We need the block in which a pipette's eight pistons run. Heights are from its top face, distances from its axis.

The 0.8 mm pistons sit on a 5.5 mm radius and reach 33.5 mm down. Each seals in an O-ring, 0.74 mm inside with a 1.02 mm cord, that wants 10 to 20% squeeze. Below, each channel ends in a 0.6 mm steel tube for a hose. A lead screw's 2.3 mm journal turns in the centre, 4 mm deep. A 2.5 mm guide rod stands at 9.3 mm and must not move. A 2 mm cap closes the top, with screws on a 10.4 x 14.2 mm rectangle.

The housing offers two bosses 20.6 mm apart, 2.5 mm down, their faces in the plane of the axis, and a cradle 15.2 mm across at 16 mm down. Its wall is 12.3 mm away on the rod's side. Thrust reaches 10 N. The block is autoclaved, 20 minutes at 121 °C. 3,000 a year.

PEI keeps its shape at 121 °C and can be moulded, so the block starts as an injection moulded blank. The piston bores are not moulded: core pins 1 mm thick and 34 mm long would bend. Each bore is gun drilled together with its O-ring seat.

The seat is 2.5 mm across, which leaves 0.85 mm beside the piston for a 1.02 mm cord, a squeeze of 17%. It is 1.2 mm deep with a mouth widened to 3 mm, so the ring slips in. The bore is 1.0 mm, 0.1 mm clear of the piston all round, and ends at 34 mm. The last 5 mm are 0.65 mm wide, for bonding in the steel tubes.

Below a 5 mm flange the body is a sleeve, 15.2 mm outside and 7.8 mm inside. A solid body would sink as it cools; the sleeve still leaves at least 1.1 mm beside each bore. The flange holds the journal's 2.4 mm hole and the rod in a 2.48 mm press fit. Two ears, 2 mm thick, lie against the housing's bosses.

CAD program (build123d, mm):

```python
"""Cylinder."""

from build123d import *

DRAFT = 0.7
CHANNELS = 8
NEEDLE_D = 0.6
PISTON_CIRCLE = 5.5
CYLINDER_LENGTH = 39
SLEEVE_R = 7.6
FLANGE = (15.6, 19)
FLANGE_T = 5
EAR_SCREWS, EAR_BOSS, EAR_T = 20.6, 4.4, 2  # the cylinder's ears are screwed to the main housing
GLAND_D = 2.5
GLAND_H = 1.2
GLAND_MOUTH = 3
BORE_D = 1
BORE_DEEP = 34
NIPPLE_SEAT = NEEDLE_D + 0.05
CAP_SCREWS = (10.4, 14.2)
ROD_D = 2.5
ROD_AT = 9.3
ROD_PRESS = 0.02
JOURNAL = 2.3
PILOT_SMALL = 1.75
FOOT = Plane.XY
PISTONS = PolarLocations(PISTON_CIRCLE, CHANNELS, 180 / CHANNELS).locations


def level(y, plane=FOOT, x=0):
    """A plane square to the y axis of another."""
    return Plane(plane.from_local_coords((x, y, 0)), x_dir=plane.x_dir, z_dir=plane.y_dir)


def prism(points, z0, z1, taper=0, plane=FOOT):
    """A polygon, or a rectangle by two corners, from z0 to z1; it narrows by taper."""
    if len(points) == 4 and not isinstance(points[0], (tuple, Vector)):
        x0, y0, x1, y1 = points
        points = [(x0, y0), (x1, y0), (x1, y1), (x0, y1)]
    with BuildPart() as body:
        with BuildSketch(plane.offset(z0)):
            Polygon(*points, align=None)
        extrude(amount=abs(z1 - z0), dir=plane.z_dir * (z1 - z0), taper=taper)
    return body.part


def post(x, y, d, z0, z1, taper=0, plane=FOOT):
    with BuildPart() as body:
        with BuildSketch(plane.offset(z0)), Locations((x, y)):
            Circle(d / 2)
        extrude(amount=abs(z1 - z0), dir=plane.z_dir * (z1 - z0), taper=taper)
    return body.part


def flange_plan():
    with BuildSketch() as plan:
        RectangleRounded(*FLANGE, 2)
        with Locations((0, ROD_AT)):
            Circle(ROD_D / 2 + 1.5)
    return plan.sketch


def cylinder_blank():
    """The cylinder as moulded, before its bores are drilled."""
    with BuildPart() as blank:
        extrude(flange_plan(), -FLANGE_T, taper=DRAFT)
        add(prism((-(EAR_SCREWS + EAR_BOSS) / 2, 0, (EAR_SCREWS + EAR_BOSS) / 2, EAR_T), 0, -FLANGE_T, 0.55))
        add(post(0, 0, 2 * SLEEVE_R, -FLANGE_T, -CYLINDER_LENGTH, 0.55))
        add(post(0, 0, 7.8, -CYLINDER_LENGTH, -FLANGE_T, 0.55), mode=Mode.SUBTRACT)
        with GridLocations(*CAP_SCREWS, 2, 2):
            add(post(0, 0, PILOT_SMALL, -FLANGE_T, 0, -0.55), mode=Mode.SUBTRACT)
    return blank.part


with BuildPart() as cylinder:
    add(cylinder_blank())
    Hole((JOURNAL + 0.1) / 2)
    with Locations((0, ROD_AT)):
        Hole((ROD_D - ROD_PRESS) / 2, FLANGE_T)
    with Locations(*PISTONS):
        CounterSinkHole(GLAND_D / 2, GLAND_MOUTH / 2, GLAND_H, 90)
        Hole(BORE_D / 2, BORE_DEEP)
        Hole(NIPPLE_SEAT / 2)
    add([post(x, FLANGE_T / 2, 2.4, 0, 5, plane=level(0)) for x in (-EAR_SCREWS / 2, EAR_SCREWS / 2)], mode=Mode.SUBTRACT)

result = cylinder.part
```
